We need 800 a year of the disc that turns crank motion into output torque; each reducer has two. The datum is the joint's axis, angles from +x.

- 58 pins, 9.99 mm in 10 mm grooves, stand on a 407 mm circle, the first at 0°.
- Cranks on a 270 mm circle at −90, 30 and 150° carry the discs 2.5 mm off axis, the upper towards +x, the lower towards −x. In 57 orbits a disc must turn back once.
- Roller sets, 65 mm outside and 21 mm wide, run directly in the disc.
- Posts pass through at −30, 90 and 210°: radius 109 to 168 mm, ±37°, corners 16 mm.
- The two discs share a 43 mm high room. Bearing rings stand at radius 204 mm beyond its ends.
- A 125 mm tube passes through the middle.

For a moment each disc carries 12,250 N m, with 58 kN at a crank bore. It runs in grease.

One turn back in 57 orbits against 58 pins means 57 lobes. Their outline is the pins' path less a pin's radius, corrected so that the flanks close up while tips and valleys keep room for grease. The tips reach 203.5 mm from the joint's axis, just inside the bearing rings.

A valley lies on +x, a quarter of a lobe from the crank bore's line. Turned over, the same piece therefore serves as the lower disc.

The rollers run on the bores, so the steel is 16MnCr5, case-hardened. It is cut from plate and milled, then ground on faces, bores and lobes.

At 21.2 mm thick, two discs leave 0.6 mm in the room. Windows 4 mm outside the posts clear the 2.5 mm orbit by 1.5 mm. The thinnest web, beside the crank bore, is 16 mm. The 150 mm centre bore stays well clear of the tube.

The model, in FreeCAD:

```python
"""Cycloid disc, lying as the upper one does. The origin is on the disc's own axis, 2.5 mm from the joint's axis towards +x; the lower face lies on z = 0."""

import math
import FreeCAD as App
import Part
from FreeCAD import Vector

BREAK = 0.5  # lead-in chamfer of small bores and pieces
MODULE = 2
SUN_TEETH = 83
PLANET_TEETH = 52
CRANKS = 3
CRANK_R = MODULE * (SUN_TEETH + PLANET_TEETH) / 2
CRANK_ANGLE = -90  # the first crank; the posts stand half way between the cranks
POST_ANGLE = CRANK_ANGLE + 180 / CRANKS
PINS = 58
LOBES = PINS - 1
PIN_R = 203.5  # the lobes' tips stay inside the main bearings' outer rings, which keep the pins in
PIN_D = 10  # the groove's size
THROW = 2.5  # eccentricity
LOBE_SHIFT = 0.06  # radial, inwards
LOBE_RELIEF = -0.045  # equidistant, outwards: the flanks close up, while tips and valleys keep room for grease
LOBE_ARCS = 10
LOBE_LEAD = 0.3  # chamfer round the lobes, on both faces
ROOM_H = 43  # the room of the two discs
POST_R0, POST_R1 = 109, 168
POST_HALF = 37  # degrees
POST_CORNER = 16
DISC_GAP = 0.2  # grease room on each face; the three gaps also take up the main bearings' tolerance in width
DISC_T = (ROOM_H - 3 * DISC_GAP) / 2
DISC_BORE = 150
WINDOW_GAP = THROW + 1.5  # round the posts
ROLLER_SET_D = 65

Z = Vector(0, 0, 1)


def polar(radius, angle):
    return Vector(radius * math.cos(math.radians(angle)), radius * math.sin(math.radians(angle)), 0)


def pattern(radius, count, start=0, within=(0,)):
    """Places on a circle: count groups from the angle start, each with the angles within."""
    return [polar(radius, start + 360 * k / count + a) for k in range(count) for a in within]


CRANK_AT = pattern(CRANK_R, CRANKS, CRANK_ANGLE)


def through_hole(d, height, mouth):
    """The room of a hole from z = 0 to height, chamfered at both ends."""
    lower = Part.makeCone(d / 2 + mouth, d / 2, mouth)
    bore = Part.makeCylinder(d / 2, height - 2 * mouth, Vector(0, 0, mouth))
    upper = Part.makeCone(d / 2, d / 2 + mouth, mouth, Vector(0, 0, height - mouth))
    return lower.multiFuse([bore, upper])


def lobe_point(angle, off=0):
    """A point of the disc's outline, or off outside it. The outline is the pins' path less a pin's radius; a valley lies on +x."""
    t, radius = math.radians(angle), PIN_R - LOBE_SHIFT
    x, y = radius * math.cos(t) - THROW * math.cos(PINS * t), radius * math.sin(t) - THROW * math.sin(PINS * t)
    dx, dy = -radius * math.sin(t) + THROW * PINS * math.sin(PINS * t), radius * math.cos(t) - THROW * PINS * math.cos(PINS * t)
    speed, inward = math.hypot(dx, dy), PIN_D / 2 + LOBE_RELIEF - off
    return Vector(x - inward * dy / speed, y + inward * dx / speed, 0)


def lobe_arcs(off=0):
    """One lobe, from valley to valley, as arcs through three points each. They follow the cycloid within 0.004."""
    steps = 2 * LOBE_ARCS
    shares = [k / steps - 0.1 * math.sin(2 * math.pi * k / steps) for k in range(steps + 1)]  # closer in the valleys
    points = [lobe_point(360 / LOBES * share, off) for share in shares]
    return [points[k:k + 3] for k in range(0, steps, 2)]


def post_outline(grow=0):
    """A post's section about +x, or what lies grow outside it: a piece of a ring with round corners."""
    side = POST_HALF + 90  # square to the post's side, outwards
    corners = []
    for radius, turn in ((POST_R1 - POST_CORNER, 0), (POST_R0 + POST_CORNER, 180)):
        angle = POST_HALF - math.degrees(math.asin(POST_CORNER / radius))
        center = polar(radius, angle)
        start = angle + turn
        corners.append([center + polar(POST_CORNER + grow, a) for a in (start, (start + side) / 2, side)])
    outer, inner = corners
    low_outer, low_inner = [[Vector(p.x, -p.y, 0) for p in corner] for corner in corners]
    outline = [
        Part.Arc(low_outer[0], Vector(POST_R1 + grow, 0, 0), outer[0]),
        Part.Arc(*outer),
        Part.LineSegment(outer[2], inner[2]),
        Part.Arc(*inner[::-1]),
        Part.Arc(inner[0], Vector(POST_R0 - grow, 0, 0), low_inner[0]),
        Part.Arc(*low_inner),
        Part.LineSegment(low_inner[2], low_outer[2]),
        Part.Arc(*low_outer[::-1]),
    ]
    return Part.Face(Part.Wire([curve.toShape() for curve in outline]))


# A valley lies a quarter of a lobe from each crank bore's line, so the lower disc is the upper one turned over.
# After hardening, faces and bores are ground, and the lobes are form-ground from the crank bores at a gear-grinding works
lobe = [Part.Arc(*arc).toShape() for arc in lobe_arcs()]
outline = Part.Wire([edge.rotated(Vector(), Z, 360 * k / LOBES) for k in range(LOBES) for edge in lobe])
disc = Part.Face(outline).extrude(Vector(0, 0, DISC_T))
disc = disc.makeChamfer(LOBE_LEAD, [edge for face in disc.Faces if isinstance(face.Surface, Part.Plane) for edge in face.Edges])

window = post_outline(WINDOW_GAP).extrude(Vector(0, 0, DISC_T))
rooms = [window.rotated(Vector(), Z, POST_ANGLE + 360 * k / CRANKS) for k in range(CRANKS)]
rooms.append(through_hole(DISC_BORE, DISC_T, BREAK))
raceway = through_hole(ROLLER_SET_D, DISC_T, BREAK)  # raceways, 65 H6
rooms += [raceway.translated(place) for place in CRANK_AT]
for room in rooms:
    disc = disc.cut(room)

result = disc
Part.show(result)
```
